Two plastic sleeves, 25 mm in bore and 28 mm outside, run through the insulated back wall of a -80 °C laboratory freezer for probe leads and gas lines, and each of their four ends needs a stopper that is pushed in and pulled out by hand, 8,000 a year. The sleeve stands 2 mm proud of the wall at either end, and a soft foam plug inside it begins 18 mm from each mouth. In the chamber the stopper meets -80 °C, ethanol wipes and sample racks 8.5 mm from the wall; at the back it meets room air at up to 32 °C, and a lead of up to 18 mm should be able to pass through it.

A stopper that seals by its own squeeze needs no fastener. It is moulded in silicone, which stays soft at lower temperatures than common rubbers.

The skirt ends after 18 mm, where the foam plug begins. It tapers from 25.4 to 24.4 mm, so it starts easily into the 25 mm bore and grips over the outer 7 mm.

It is hollow, 18 mm wide at the head and closed there by 3 mm of rubber, in which a hole is cut to suit a lead.

The 34 mm head overhangs the sleeve by 3 mm, so a fingernail gets behind it, and stands 5 mm off the wall, clear of the racks.

Cooled by 105 K, from 25 to -80 °C, the inner bung shrinks about 0.7 mm across and the sleeve 0.2 mm, which uses up the 0.4 mm of squeeze. The warm outer one keeps room air out; whether the inner one stays put has to be tested.

The part in CadQuery (millimetres):

```python
"""Bung."""

import cadquery as cq

PORT_BORE = 25
BUNG_L = 18

profile = [(0, 3), (16.5, 3), (17, 0), (PORT_BORE / 2 + 0.2, 0), (PORT_BORE / 2 - 0.3, -BUNG_L), (9.5, -BUNG_L), (9, 0), (0, 0)]

result = cq.Workplane("XZ").polyline(profile).close().revolve(360, (0, 0, 0), (0, 1, 0))
```
